A floor robot's drive wheel needs a hub between its axle and its tyre. 600,000 are needed a year.

Datum: wheel axis, z = 0 at the wheel's inner edge, z outward.
- Tyre: elastomer, moulded over the hub, 70 mm outside and 22 wide. It needs 4.5 mm of thickness and must not walk off sideways.
- Axle: 6 mm, with a flat leaving 5.3 mm, ending at z = 15.5 with an M3 thread. The wheel must come off for service.
- The hub bears on a ball bearing's inner ring, 6 to 8.2 mm in diameter, at z = 1.4.
- A fixed bearing boss, 17 mm outside with a 10.5 mm opening, reaches z = 3.5. Other fixed parts within 25.5 mm of the axis reach z = 0.8.
- Torque 0.8 N·m peak; radial load 276 N when someone steps on the robot.
- Hair and grit must find it hard to reach the bearing.

Torque must pass from a small flat into a wide drum, beside a bearing that hair would ruin. Glass-filled nylon is stiff enough and can be injection moulded in one piece.

The D-shaped bore fits the flat over 7.5 mm, then opens by 1° a side for the mould. At 0.8 N·m the loaded half of the flat sees about 43 MPa on average. The bore is 0.05 mm loose, so the wheel pulls off once its M3 screw is out. The screw clamps a 2.5 mm web against the axle's end.

An 11 mm boss stops at z = 4, clear of the fixed boss. From there an 8.2 mm nose enters the opening and meets only the inner ring. The rim runs on to z = 0 and overlaps the fixed boss, which gives hair a longer way round.

Six ribs stiffen the web from outside. A ridge 1.2 mm high round the 58 mm drum stops the tyre walking sideways. The mould parts and is gated on that ridge, where the tyre hides the marks.

The model, in build123d:

```python
"""Wheel hub."""

import math
from build123d import *

THIN = 2.0  # inner parts
DRAFT = 1.0
THIN_FILLET = THIN / 2
CLEAR = 3.2
TIGHT = 0.05
GATE_ROOM = 0.6  # the nose runs this far past z = 2, to the bearing's inner ring
WHEEL_W = 22
HUB_D = 58
AXLE_D = 6
AXLE_FLAT = 5.3


def poly(*points, r=0):
    turn = sum(a[0] * b[1] - b[0] * a[1] for a, b in zip(points, [*points[1:], points[0]]))
    face = Face(Wire.make_polygon(points if turn > 0 else points[::-1]))
    return face.fillet_2d(r, face.vertices()) if r else face


def rect(x0, x1, y0, y1, r=0):
    return poly((x0, y0), (x1, y0), (x1, y1), (x0, y1), r=r)


def disc(d, x=0, y=0):
    return Face(Wire.make_circle(d / 2, Plane((x, y, 0))))


def discs(d, points):
    return [disc(d, x, y) for x, y in points]


def flatted(d, over):
    """A D section with its flat toward +y."""
    return common(disc(d), rect(-d, d, -d, over - d / 2))


def common(a, b):
    both = a.intersect(b)
    return (both.solids() or both.faces())[0]


def prism(face, start, end, draft=DRAFT, along="z", r=0):
    """The outline, full size at `start`, drawn to `end`, narrowing by the draft and rounded there by `r`. Along x it is (y, z), along y it is (x, z)."""
    plane, start, end = {"z": (Plane.XY, start, end), "x": (Plane.YZ, start, end), "y": (Plane.XZ, -start, -end)}[along]
    solid = Solid.extrude(face, (0, 0, end - start))
    if draft:
        sides = [f for f in solid.faces() if f.geom_type != GeomType.PLANE or abs(f.normal_at().Z) < 0.5]
        solid = solid.draft(sides, Plane.XY, math.copysign(1, end - start) * draft)
    if r:
        solid = solid.fillet(r, solid.faces().sort_by(Axis.Z)[-1 if end > start else 0].edges())
    return solid.moved(plane.location * Location((0, 0, start)))


def pad(faces, start, end, draft=DRAFT, along="z", mode=Mode.ADD, r=0):
    add([prism(face, start, end, draft, along, r) for face in (faces if isinstance(faces, list) else [faces])], mode=mode)


def pocket(faces, start, end, draft=DRAFT, along="z", r=0):
    pad(faces, start, end, draft, along, Mode.SUBTRACT, r)


def inside_corners(part):
    """The edges at which two faces of the part meet in a hollow corner."""
    faces = {}
    for face in part.faces():
        for edge in face.edges():
            faces.setdefault(edge, []).append(face)
    return ShapeList(edge for edge, pair in faces.items() if -175 < pair[0].normal_at(edge @ 0.5).get_signed_angle(pair[-1].normal_at(edge @ 0.5), edge % 0.5) < -40)


def roots(part, *levels):
    """The inside corners that lie level at these heights."""
    return inside_corners(part).filter_by(lambda edge: any(abs((edge @ 0.2).Z - z) + abs((edge @ 0.7).Z - z) < 0.01 for z in levels))


def holes(d, points, start, end, along="z"):
    pocket(discs(d, points), start, end, 0, along)


def turned(*points):
    """The outline (r, z) revolved about z."""
    return Solid.revolve(poly(*points).moved(Plane.XZ.location), 360, Axis.Z)


def hub_rim(*inner):
    """The hub's outside, with the ridge that keys the tyre, closed by the points given."""
    r, mid = HUB_D / 2, WHEEL_W / 2
    return turned((r - 0.2, 0), (r, mid - 1), (r + 1.2, mid - 1), (r + 1.2, mid + 1), (r, mid + 1), (r - 0.2, WHEEL_W), *inner)


r, web = HUB_D / 2, (15.5, 18)
with BuildPart() as hub:
    add(hub_rim((r - 2.2, WHEEL_W), (r - 2.3, web[1]), (0, web[1]), (0, web[0]), (r - 2.3, web[0]), (r - 2, 0)))
    pad(disc(11), web[0], 4)
    fillet(roots(hub.part, *web), THIN_FILLET)
    pad(disc(8.2), 4, 2 - GATE_ROOM)
    pocket(flatted(AXLE_D + TIGHT, AXLE_FLAT + TIGHT), 8, web[0], 0)
    pocket(flatted(AXLE_D + TIGHT, AXLE_FLAT + TIGHT), 8, 2 - GATE_ROOM, -DRAFT)
    holes(CLEAR, [(0, 0)], *web)
    pad(disc(13).cut(disc(9)).faces()[0], web[1], WHEEL_W - 1, 0)
    with PolarLocations(0, 6):
        pad(rect(5.5, r - 1.5, -0.9, 0.9), web[1], WHEEL_W - 1, 0)

result = hub.part
```
